- Start button in the pole of a ball. Datum: ball centre, z outward along the button's axis.
- Cup in the shell: bore 14.2 mm at its floor, floor at z = 41, mouth at z = 48. The floor is 2 mm thick.
- Two slots in the floor at ±X, 4.2 mm wide, from 5.3 to 7.1 mm off the axis.
- A foam ring round the mouth, 19 mm inside, ends at z = 52. The button stays just below it, so the ball can't press it when it rolls over.
- Job: move 3 mm and push a flat collar, 17 mm across, whose face is at z = 30.6, by 2.5 mm.
- Return spring: 7 mm across, 6 mm inside, standing on the floor. It is 8.5 mm long at rest and gives 1.2 to 2.7 N.
- It fits from outside and stays in for good.
- 100,000 a year.

One acetal moulding serves as cap, guide, push rod and catch. Acetal slides in the cup and its legs spring without cracking.

The cap is 2 mm thick and ends at z = 51.5, half a millimetre inside the foam. Two legs, 1.1 mm thick, run through the slots to z = 31.1, which leaves 0.5 mm of slack before they push the collar. Barbs of 0.6 mm catch under the cup's floor. To pass the slots they bend in by 0.5 mm over about 8.5 mm of leg. Leg and barb fill the slot's 1.8 mm, so the leg can't tilt freely and bends in an S. Its section is curved, with the inner corners 0.9 mm from the neutral axis, so the strain there is at most 6 × 0.5 × 0.9 / 8.5², or 3.7%. Acetal bears about 6% once.

Between the legs two skirts of the full diameter guide the cap. They end at z = 44, so they stop on the floor after exactly 3 mm. Slits, 1.4 mm wide at their open end, free the legs from the skirts. The legs' edges lean 3 degrees, so cavity and core can shut on each other there and form the barbs without slides. A short boss under the cap centres the spring.

CAD program (CadQuery, mm):

```python
"""Button. Two legs snap under the cup's floor and reach down to the collar; two skirts of the full diameter guide it in the cup and stop on that floor."""

import math
import cadquery as cq

RING_T = 4
SHELL_R = 50
POLE_Z = 48
CUP_FLOOR_Z = 41
CUP_FLOOR_T = 2
BUTTON_D, BUTTON_Z, BUTTON_T, BUTTON_RIM = 14, POLE_Z + RING_T - 0.5, 2, 2  # sunk 0.5 in its foam ring
BUTTON_TRAVEL, BUTTON_SLACK = 3, 0.5  # the switch under the collar gets 2.5, or 1.8 with all play and tilt against it, and makes by 1.3
LEG_W, LEG_T, LEG_SLIT, BARB = 4, 1.1, 1.4, 0.6  # a leg is so wide at the skirts' edge, and tapers toward its barb
SPRING_D = 7
SPRING_WIRE = 0.5
COLLAR_T = 1.5
FINE_DRAFT = 0.6
LEAD_IN = 0.4
SHUT_OFF = 3  # an edge leans so much where cavity and core shut on each other along it
BOARD_Z = 14
BOARD_T = 1.6
BOARD_TOP = BOARD_Z + BOARD_T
PLUNGER_Z = BOARD_TOP + 13.5
COLLAR_Z = PLUNGER_Z + COLLAR_T


def lean(depth, draft):
    return abs(depth) * math.tan(math.radians(draft))


def button_windows():
    """What is open beside the button's legs: up to the skirts, and on up the slits that free the legs."""
    under, hook, skirt = BUTTON_Z - BUTTON_T, CUP_FLOOR_Z - CUP_FLOOR_T, CUP_FLOOR_Z + BUTTON_TRAVEL
    edge, slit, root = LEG_W / 2, LEG_W / 2 + LEG_SLIT, under - BUTTON_RIM
    at_barb, closing = edge - lean(skirt - hook, SHUT_OFF), lean(root - skirt, SHUT_OFF)
    foot = (at_barb - lean(hook - COLLAR_Z, FINE_DRAFT), COLLAR_Z)
    window = (
        cq.Workplane("YZ")
        .polyline([
            foot,
            (SHELL_R, COLLAR_Z),
            (SHELL_R, skirt),
            (slit, skirt),
            (slit - closing, root),
            (edge + closing, root),
            (at_barb, hook),
        ])
        .close()
        .extrude(SHELL_R, both=True)
    )
    return window.union(window.mirror("XZ"))


under, hook, foot = BUTTON_Z - BUTTON_T, CUP_FLOOR_Z - CUP_FLOOR_T, COLLAR_Z + BUTTON_SLACK
r, inner = BUTTON_D / 2, BUTTON_D / 2 - LEG_T
top_r = r - lean(BUTTON_Z - LEAD_IN - hook, FINE_DRAFT)

button = (
    cq.Workplane("XZ")
    .polyline([
        (0, under),
        (inner - 0.2, under),
        (inner, foot),
        (r - 0.1, foot),
        (r, hook - 2.6),
        (r + BARB, hook - 0.6),
        (r + BARB, hook),
        (r, hook),
        (top_r, BUTTON_Z - LEAD_IN),
        (top_r - LEAD_IN, BUTTON_Z),
        (0, BUTTON_Z),
    ])
    .close()
    .revolve(360, (0, 0, 0), (0, 1, 0))
    .cut(button_windows())
)

# centres the spring
spigot = (
    cq.Workplane("XY", origin=(0, 0, under))
    .circle((SPRING_D - 2 * SPRING_WIRE - 0.3) / 2)
    .circle(3.4 / 2)
    .extrude(-1)
)

result = button.union(spigot)
```
